The tail of a plush puppy rocks sideways on a staff. This piece turns a shaft's rotation into that rocking. All positions are measured back from the front wall of its chamber, along the shaft.

- Shaft: 2 mm steel, through a 2.1 mm hole in the wall, ending at 5.0 mm; knurled from 0.5 to 4.5 mm.
- Staff: lies between 5.8 and 10.2 mm, and pivots 14.5 mm above the shaft. It has a lengthwise slot 3.2 mm wide and must rock 20° each way.
- Rear wall at 12 mm; side walls 11.6 mm from the axis.
- A gear on the same shaft bears on another wall, 70 mm ahead. The plastic between the two walls may swell by 0.35 mm along the shaft, which mustn't clamp this piece's hub.
- Shaft torque up to 36 mN m, at 180 rpm, in grease.
- A child's push on the tail can put 84 N sideways on the slot.

Make 100,000 a year.

A 20° swing on a 14.5 mm arm needs a throw of 14.5 × sin 20° = 5 mm. The crank is therefore a disc with an offset pin, in one piece.

The pin is 3 mm thick for 0.2 mm of play in the slot. It runs from 5.4 to 11 mm, right through the staff, and stays 1 mm short of the rear wall. At mid swing it carries 36 ÷ 5 = 7.2 N. At the swing's end a push back toward the middle puts all 84 N on it, with no wall to help: 2.6 mm out on 2.65 mm³ that is 82 MPa, past acetal's yield of about 65 MPa. The slot leaves no room for a thicker pin, so the crank is die-cast in zinc alloy ZP3, which yields at about 200 MPa.

The push bends the disc as well, so that is 3 mm thick. Taken as a strip no wider than the 4.8 mm hub, it sees 84 × 4.1 ÷ 7.2 = 48 MPa in bending; at 1.6 mm thick it would see 84 × 3.4 ÷ 2.05 = 139 MPa, which is rather near zinc's yield for a push that is still untested.

The shaft sees 84 × 8 ÷ 0.785 = 856 MPa at the wall, which would leave plain steel bent. Its designer is asked for C45, hardened and tempered to 40–45 HRC after knurling, which yields above 1000 MPa. The push is still to be tested.

The hub begins 0.5 mm from the front wall, which leaves play after 0.35 mm of swelling. A 2.02 mm bore lets the shaft's plain end through, and the knurl is pressed into the zinc. The shaft's designer is asked for crests of 2.08 mm at this end, which bite 0.03 mm deep all round and still clear the wall's 2.1 mm hole. A 1.96 mm bore, as for plastic, would jam on the plain end or be widened by it before the knurl came.

Zinc slides well enough in the grease, and die casting suits the numbers. The crank weighs 3.7 g, where acetal would weigh 0.8 g. The die parts at the disc's rear face, so that no seam runs along the pin, and the bore is reamed. The gate is on the disc's rim, since the hub's end can run on the wall.

The model, in build123d:

```python
"""Tail crank, die-cast in zinc. z runs back along the tail shaft, with the chamber's front wall at z = 50; the pin is thrown toward +x."""

import math
from build123d import *

TAIL_X, TAIL_THROW = 58, 5  # 20 degrees each way
DRAFT = 1
SLIP = 0.02  # the bore is this much over the shaft's 2 mm; the knurl's crests, at 2.08, bite into it
AXLE_D = 2
TAIL_END_PLAY = 0.5
TAIL_PIN_D = 3  # for the staff's slot of 3.2; in acetal it would yield when the tail is pushed
STAFF_T = 4.4
TAIL_ROOM = [(50, 70.5), (62, 70.5), (62, 108), (50, 108)]


def prism(face, low, high, plane=Plane.XY):
    return Solid.extrude(plane.offset(low) * face, plane.z_dir * (high - low))


def disc(d, at=(0, 0)):
    return Pos(at) * Face(Wire.make_circle(d / 2))


def post(d, root, tip, at=(0, 0), draft=DRAFT):
    """A round of that diameter at its tip, which grows toward its root."""
    grow = abs(tip - root) * math.tan(math.radians(draft))
    return Solid.make_cone(d / 2 + grow, d / 2, abs(tip - root), Plane((*at, root), z_dir=(0, 0, tip - root)))


def turned(*profile):
    """A solid about z from points (r, z)."""
    return Solid.revolve(Face(Wire.make_polygon([(r, 0, z) for r, z in profile])), 360, Axis.Z)


def bore(d, low, high, at=(0, 0), lead=0.3):
    """A hole with a lead-in at both ends."""
    r = d / 2
    return Pos(at) * turned((0, low), (r + lead, low), (r, low + lead), (r, high - lead), (r + lead, high), (0, high))


low, face = TAIL_ROOM[0][0] + TAIL_END_PLAY, TAIL_X - STAFF_T / 2 - 0.4
with BuildPart() as crank:
    add([post(2 * TAIL_THROW + TAIL_PIN_D + 1.5, face, face - 3), post(4.8, face - 2.9, low), prism(disc(TAIL_PIN_D, (TAIL_THROW, 0)), face, TAIL_X + STAFF_T / 2 + 0.8)])
    chamfer(crank.faces().sort_by(Axis.Z)[-1].edges(), 0.3)
    add(bore(AXLE_D + SLIP, low, face, lead=0.2), mode=Mode.SUBTRACT)

result = crank.part
```
